- Pin on which a gripping jaw hangs and turns 20°, between two cheeks of a sheet handle.
- Measured along its axis from the fork's mid-plane: near cheek from 4.6 to 6.6 mm, 4.5 mm hole; far cheek from −4.6 to −6.6 mm, 3.7 mm hole.
- The jaw is 9 mm wide, with a 4.5 mm hole, and must stay free after fitting.
- On some handles the cheek starts to step outward 4.2 mm from the axis.
- Greatest load 3,200 N across the axis, from the jaw, shared by both cheeks.
- Fitted last, from the near side, for good. Cheeks and jaw are already hardened and polished.
- Washed and steamed at 134 °C after each use; no closed hollows.
- 8,000 a year.

Fastening must not squeeze the cheeks onto the jaw. The 4.45 mm journal therefore runs 11.2 mm, through the near cheek and the gap, and ends in a shoulder against the far cheek. A 3.65 mm tail passes through, and its hollow end is rolled over to 4.85 mm. Only the far cheek is clamped.

The wire is 304 stainless, cold headed. Heading strengthens the shank, yet the tail can still be rolled, and steam does not rust it. Journal, shoulder and tail are ground together, and the end is drilled. The bore stops within the far cheek, so the tail is solid where it is sheared.

Bending governs. The arm is 11.2/4 − 9/8 = 1.675 mm, so the journal sees 32 × 3,200 × 1.675/(π × 4.45³) = 620 MPa. The headed shank should yield between 500 and 650 MPa, so a load test must confirm it.

The 5.6 mm head fits inside the 4.2 mm radius before the step.

CAD program (FreeCAD, mm):

```python
"""Jaw rivet."""

import FreeCAD as App
import Part
from FreeCAD import Vector

PLAY = 0.05  # of the rivet in its holes
JAW_WIDTH = 9
FRONT_HOLE = 4.5  # in the jaw and the near cheek
SHEET = 2
SIDE_PLAY = 0.1  # on each side of a jaw
FORK_GAP = JAW_WIDTH + 2 * SIDE_PLAY
FORK_WIDTH = FORK_GAP + 2 * SHEET
RIVET_HEAD = (5.6, 1.6)
RIVET_CHAMFER = 0.4
RIVET_SHOULDER = 0.4  # a side, from the journal down to the tail
RIVET_WALL = 0.5  # from the tail's hole to its bore
RIVET_ROLL = 0.6  # height of the rolled end, and its lap over the cheek
RIVET_FLOOR = FORK_WIDTH / 2 - 0.4  # of the bore; the tail is solid where it is sheared
RIVET_POINT = 0.6  # depth of the drill's cone, in radii of the bore


def rivet_radii(hole):
    """Journal, tail and bore of the rivet for a hole."""
    journal = (hole - PLAY) / 2
    return journal, journal - RIVET_SHOULDER, hole / 2 - RIVET_SHOULDER - RIVET_WALL


hole = FRONT_HOLE

half, seat, end = FORK_WIDTH / 2, -FORK_GAP / 2, -FORK_WIDTH / 2 - RIVET_ROLL
(head_d, head_h), (journal, tail, bore) = RIVET_HEAD, rivet_radii(hole)
points = [
    (0, RIVET_POINT * bore - RIVET_FLOOR),
    (bore, -RIVET_FLOOR),
    (bore, end),
    (tail + RIVET_ROLL, end),
    (tail + RIVET_ROLL, -half),
    (tail, -half),
    (tail, seat),
    (journal, seat),
    (journal, half),
    (head_d / 2, half),
    (head_d / 2, half + head_h - RIVET_CHAMFER),
    (head_d / 2 - RIVET_CHAMFER, half + head_h),
    (0, half + head_h),
]
section = Part.Face(Part.makePolygon([Vector(x, 0, z) for x, z in points + points[:1]]))
rivet = section.revolve(Vector(0, 0, 0), Vector(0, 0, 1), 360)
end_edges = [edge for edge in rivet.Edges if edge.BoundBox.ZMax < end + 0.01]
rivet = rivet.makeFillet(0.8 * RIVET_ROLL, end_edges)

result = rivet
Part.show(result)
```
